A skirt is wanted for one end of an outdoor robot, between its deck and a raised roof plate. It sheds rain and lets cooling air out. 200 a year.

Datum: x outward from the robot's middle, y across, z up from the deck.
- Deck: 340 wide, ending at x 315 with cut corners. Its M5 screws at (299, 0), (299, ±65) and (282, ±127) must be fitted and removed from above with the skirt in place; their heads are 9.5 mm wide.
- Roof plate, welded on: 2.3 thick, top at z 82, 227 wide, from x 120 to 262.
- A separate lid ends at x 116.
- Lifting handles: M5 screws 96 apart, centred on x 196, y ±183, z 14. Brackets behind take the 470 N lift to the deck.
- An aerial stand at (210, -140): two 3.5 mm screws 58 apart along x, with a lead between.
- Room: |y| up to 230, x up to 380.

The skirt must join a wide deck to a narrower roof. I give all five sides the same 45 degree slope, so they meet the roof at one height and one strip of sheet folds round with four bends. It is 2.28 mm 5052, like the roof that is welded to it. Folding needs no tool of its own, which suits 200 a year.

The lower edge reaches y ±197 and x 346, about 30 mm outside the deck, so rain drips clear of the deck's seam. The open end stops at x 120, 4 mm short of the lid.

Five half-round vents do two jobs. They let the air out, and each lies straight above a deck screw. A vent is 40 mm wide and 20 high on the slope, which leaves about 12 mm clear seen from above: enough for a 9.5 mm head and its key. Rain falls in the same way: what comes through the vents wets the deck round these screws and runs off over its seam, so the seam and the screws must be sealed in their own right.

The handles' holes are plain 5.5 mm clearance, since the brackets behind carry the lift. The stand gets two 3.8 mm holes and a 16 mm one for its lead. Hand-reached edges are broken by 0.3 mm before powder coating.

The model, in CadQuery:

```python
"""Front hood."""

import math
import cadquery as cq

SKIN = 2.28
CLEAR = {2: 2.4, 2.5: 2.9, 3: 3.4, 4: 4.5, 5: 5.5, 6: 6.6, 8: 9}
EDGE_BREAK = 0.3  # brushed onto the cut edges of large sheet pieces that a hand meets; small ones are tumbled


def mirrored(half):
    """An outline from its half on the plus side of the first axis."""
    return [*half, *[(u, -v) for u, v in reversed(half)]]


HOOD_H = 82
HOOD_FROM, HOOD_Y, HOOD_SIDE_X, HOOD_X, HOOD_END_Y = 120, 197, 287, 346, 122
VENT_R, VENT_UP, VENT_PITCH = 20, 56, 65
HANDLE_X, HANDLE_UP, HANDLE_PITCH = 196, 20, 96
STAND_X = -210
STAND_Y = 140
STAND_SCREW = 29


def drill(d, plane, spots=((0, 0),)):
    """Round cutters through the sheet along the plane's normal."""
    return (
        cq.Workplane(plane)
        .workplane(offset=-SKIN - 1)
        .pushPoints(list(spots))
        .circle(d / 2)
        .extrude(SKIN + 2)
    )


def break_edges(sheet, t, size, seam):
    """Chamfers the cut edges on both faces of a sheet. Round holes stay square, and so does a weld seam above this height."""
    body = sheet.val()

    def square(edge):
        middle = edge.positionAt(0.5)
        normals = [face.normalAt(middle) for face in edge.ancestors(body, "Face").Faces()]
        return normals[0].dot(normals[-1]) < 0.5

    def broken(edge):
        lengthwise = not edge.IsClosed() and abs(edge.Length() - t) > 0.01
        return lengthwise and edge.Center().z < seam and square(edge)

    return sheet.edges().filter(broken).chamfer(size)


HOOD_EDGE = mirrored([(HOOD_FROM, -HOOD_Y), (HOOD_SIDE_X, -HOOD_Y), (HOOD_X, -HOOD_END_Y)])


def facet(k, along=0, up=0):
    """A plane on a hood's outer face: facets 0 (the -y side) to 4; along the lower edge from its middle, and up the slope."""
    a, b = cq.Vector(*HOOD_EDGE[k]), cq.Vector(*HOOD_EDGE[k + 1])
    way = (b - a).normalized()
    normal = cq.Vector(way.y, -way.x, 1)
    plane = cq.Plane((a + b) * 0.5, way, normal)
    return cq.Plane(plane.toWorldCoords((along, up)), way, normal)


def side_facet(way, x, up):
    return facet(0 if way < 0 else 4, -way * (x - (HOOD_FROM + HOOD_SIDE_X) / 2), up)


def stand_seat():
    return side_facet(-1, -STAND_X, (HOOD_Y - STAND_Y) * math.sqrt(2))


VENTS = [*[facet(2, k * VENT_PITCH, VENT_UP) for k in (-1, 0, 1)], facet(1, 4, VENT_UP), facet(3, -4, VENT_UP)]


def hood():
    form = cq.Workplane("XY").polyline(HOOD_EDGE).close().extrude(HOOD_H)
    for k in range(5):
        plane = facet(k)
        slope = cq.Face.makePlane(2000, 2000, plane.origin, plane.zDir)
        form = cq.Workplane(obj=form.val().split(slope)).solids("<Z")
    form = (
        form.edges()
        .filter(lambda e: 1 < e.Center().z < HOOD_H - 1 and e.Center().x > HOOD_FROM + 1)
        .fillet(2 * SKIN)
    )
    outside = cq.Shell.makeShell([f for f in form.val().Faces() if 0.1 < f.normalAt().z < 0.9])
    sheet = cq.Workplane(obj=cq.Face.thicken(outside, -SKIN))

    for plane in VENTS:
        vent = (
            cq.Workplane(plane)
            .workplane(offset=-SKIN - 1)
            .moveTo(VENT_R, 0)
            .threePointArc((0, VENT_R), (-VENT_R, 0))
            .close()
            .extrude(SKIN + 2)
        )
        sheet = sheet.cut(vent)
    sheet = break_edges(sheet, SKIN, EDGE_BREAK, seam=HOOD_H - 2 * SKIN)
    for way in (1, -1):
        spots = [(-HANDLE_PITCH / 2, 0), (HANDLE_PITCH / 2, 0)]
        sheet = sheet.cut(drill(CLEAR[5], side_facet(way, HANDLE_X, HANDLE_UP), spots))
    return sheet


skirt = (
    hood()
    .cut(drill(3.8, stand_seat(), [(-STAND_SCREW, 0), (STAND_SCREW, 0)]))
    .cut(drill(16, stand_seat()))  # aerial lead
)

result = skirt
```
